Four shoes keep a hanging 185 kg counterweight from swinging as it runs 2,100 mm up and down inside a steel column at 0.8 m/s. A shoe sits on the side of a slab 50 mm thick, with two M8 threads 40 mm apart, level with each other. The column's wall is 45 mm from that side. From the wall a welded upright bar, 12 mm wide, stands out 25 mm, midway between the threads. Allow 200 N of side force on a shoe. There is carton dust and no lubrication, the bar is only as straight as welding leaves it, and 800 shoes are needed a year.

Dry sliding on steel calls for a plastic, and acetal runs without oil and mills cleanly. The block is 64 × 40 mm and 38 mm deep, 7 mm short of the wall.

A slot 13 mm wide and 20 mm deep straddles the bar. That leaves 0.5 mm on each flank and 2 mm at the tip, because a welded bar wanders and a tight shoe would jam. With 18 mm of overlap over 40 mm of height, 200 N press with 0.28 MPa. At 0.8 m/s that makes 0.22 MPa·m/s, about twice the 0.1 that plain acetal bears in steady dry running. The shoe therefore takes 200 N in short pushes, but only about 90 N all the time.

Acetal creeps under a tight screw. The two holes are therefore 11.1 mm wide and take 11 mm steel sleeves, 28 mm long. The recess for the screw head leaves 27.9 mm of plastic, so the screw tightens on the sleeve and the shoe is merely held.

The model, in build123d:

```python
"""Guide shoe. Its back lies on the slab's side at z = 0; z points to the wall, and the upright bar runs along y."""

from typing import NamedTuple
from build123d import *

class Thread(NamedTuple):
    d: float
    pitch: float
    core: float  # tap drill
    clear: float = 0  # clearance hole
    head: float = 0  # ISO 4762 head
    key: float = 0


M8 = Thread(8, 1.25, 6.8, 9, 13, 6)
HALF = 190
WALL = 5
INSIDE = HALF - WALL
SLAB = (280, 210, 50)
GUIDE = (25, 12)
SHOE = (64, 40, 38)
SHOE_PITCH = 40
SHOE_SLEEVE = (11, 8.4, 28)
SHOE_PLAY = (0.5, 2)  # on each flank of a welded guide, and at its tip
SIDES = (-1, 1)
BELOW, ABOVE = (Align.CENTER, Align.CENTER, Align.MAX), (Align.CENTER, Align.CENTER, Align.MIN)
CUT = Mode.SUBTRACT


def raised(places, by):
    return [at * Pos(0, 0, by) for at in places]


def slab(x0, x1, y0, y1, z0, z1, mode=Mode.ADD):
    with Locations((x0, y0, z0)):
        Box(x1 - x0, y1 - y0, z1 - z0, align=Align.MIN, mode=mode)


def drill(places, d, depth):
    with Locations(*places):
        Cylinder(d / 2, depth, align=BELOW, mode=CUT)


shoe_holes = [Pos(s * SHOE_PITCH / 2, 0, 0) for s in SIDES]
SHOE_SLOT = (GUIDE[1] + 2 * SHOE_PLAY[0], SLAB[0] / 2 + SHOE[2] - (INSIDE - GUIDE[0]) + SHOE_PLAY[1])

with BuildPart() as shoe:
    Box(*SHOE, align=ABOVE)
    slab(-SHOE_SLOT[0] / 2, SHOE_SLOT[0] / 2, -SHOE[1], SHOE[1], SHOE[2] - SHOE_SLOT[1], SHOE[2], CUT)
    drill(raised(shoe_holes, SHOE[2]), SHOE_SLEEVE[0] + 0.1, SHOE[2])
    drill(raised(shoe_holes, SHOE[2]), M8.head + 2, SHOE[2] - SHOE_SLEEVE[2] + 0.1)  # the screws tighten on their sleeves

result = shoe.part
```
